An air cylinder inside a beam pulls a jaw carriage that slides outside it, and this part connects them. Take the carriage's underside as datum. The rod end's pin lies 99 mm below it: 16 mm bore, ball 21 mm wide, eye 38 mm across. The carriage has four 9 mm holes, 40 mm apart along the travel and 30 mm across, centred 6 mm inward of the pin. Between 28 and 36 mm down, the part passes a slot 56 mm wide. At the ends of the travel that slot leaves 40 mm inward of the pin and 28 mm outward. The pull is 2.8 kN, and we need 40 a year.

The pull acts 99 mm below the carriage, so the foot has to resist 2,827 x 0.099 = 280 N m. I make the foot 60 mm long, as much as the slot allows with 4 mm left at each end, and 50 mm wide, which leaves 3 mm per side.

The lug tips about the foot's inner edge. The far pair of M8 screws, 50 mm away, then takes at most 5.6 kN, or 2.8 kN each, in threads 17 mm deep. Bending at the foot is about 10 MPa, so 6061 aluminium is strong enough and keeps the moving jaw light.

At the other end a fork with a 21.6 mm gap and 14.2 mm cheeks holds the pin in double shear. Outline and bore are milled first, then the fork, and the foot is tapped in a jig.

The part in CadQuery (millimetres):

```python
"""Drive lug. The origin is the middle of the rod end's pin: x points to the carriage, whose underside is at x = 99, y points outward along the travel, and z lies along the pin."""

import math
import cadquery as cq

PITCH = 1.25  # M8
TAP_DRILL = 6.8
EDGE = 0.5  # lead-in chamfer
BIG_END_BORE = 16  # ISO 12240-4, M16 x 1.5
FORK_W, FORK_GAP = 50, 21.6
FACE_X = 157
SEAT_DEPTH = 2
RAM_X = 86
BLOCK_H = 30
DRIVE_L, DRIVE_R, DRIVE_SLOT, DRIVE_SCREWS, DRIVE_FOOT = 60, 22, 23, (40, 30), -6  # the foot stands a little inward of the pin
RAIL_X = FACE_X - SEAT_DEPTH
CARRIAGE_X = RAIL_X + BLOCK_H

DRIVE_BASE = CARRIAGE_X - RAM_X
DRIVE_SPAN = (DRIVE_FOOT - DRIVE_L / 2, DRIVE_FOOT + DRIVE_L / 2)
DRIVE_OUTLINE = [
    (DRIVE_BASE, DRIVE_SPAN[0]),
    (DRIVE_BASE, DRIVE_SPAN[1]),
    (-DRIVE_R, DRIVE_SPAN[1]),
    (-DRIVE_R, 2 - DRIVE_R),
    (DRIVE_BASE / 2, DRIVE_SPAN[0]),
]
THREAD_DEPTH = 17
PILOT_DEPTH = THREAD_DEPTH + math.ceil(3 * PITCH)  # a blind thread's tap drill goes three pitches deeper


def make_drive_lug():
    lug = (
        cq.Workplane("XY", origin=(0, 0, -FORK_W / 2))
        .polyline(DRIVE_OUTLINE)
        .close()
        .extrude(FORK_W)
        .edges("|Z and <X")
        .fillet(18)
        .edges(cq.selectors.NearestToPointSelector((DRIVE_BASE / 2, DRIVE_SPAN[0], 0)))
        .fillet(40)
    )

    # Reamed pin bore, with a lead-in at both ends
    lug = (
        lug.copyWorkplane(cq.Workplane("XY", origin=(0, 0, FORK_W / 2)))
        .hole(BIG_END_BORE)
        .faces("<Z or >Z")
        .edges(cq.selectors.RadiusNthSelector(0))
        .chamfer(EDGE)
    )

    # Fork slot
    slot = cq.Workplane("XY").box(DRIVE_BASE, 2 * DRIVE_L, FORK_GAP).translate((DRIVE_SLOT - DRIVE_BASE / 2, 0, 0))
    lug = lug.cut(slot)

    # Blind taps in the foot
    return (
        lug.copyWorkplane(cq.Workplane("YZ", origin=(DRIVE_BASE, DRIVE_FOOT, 0)))
        .rarray(*DRIVE_SCREWS, 2, 2)
        .hole(TAP_DRILL, PILOT_DEPTH)
        .rarray(*DRIVE_SCREWS, 2, 2)
        .hole(8, THREAD_DEPTH)
    )


result = make_drive_lug()
```
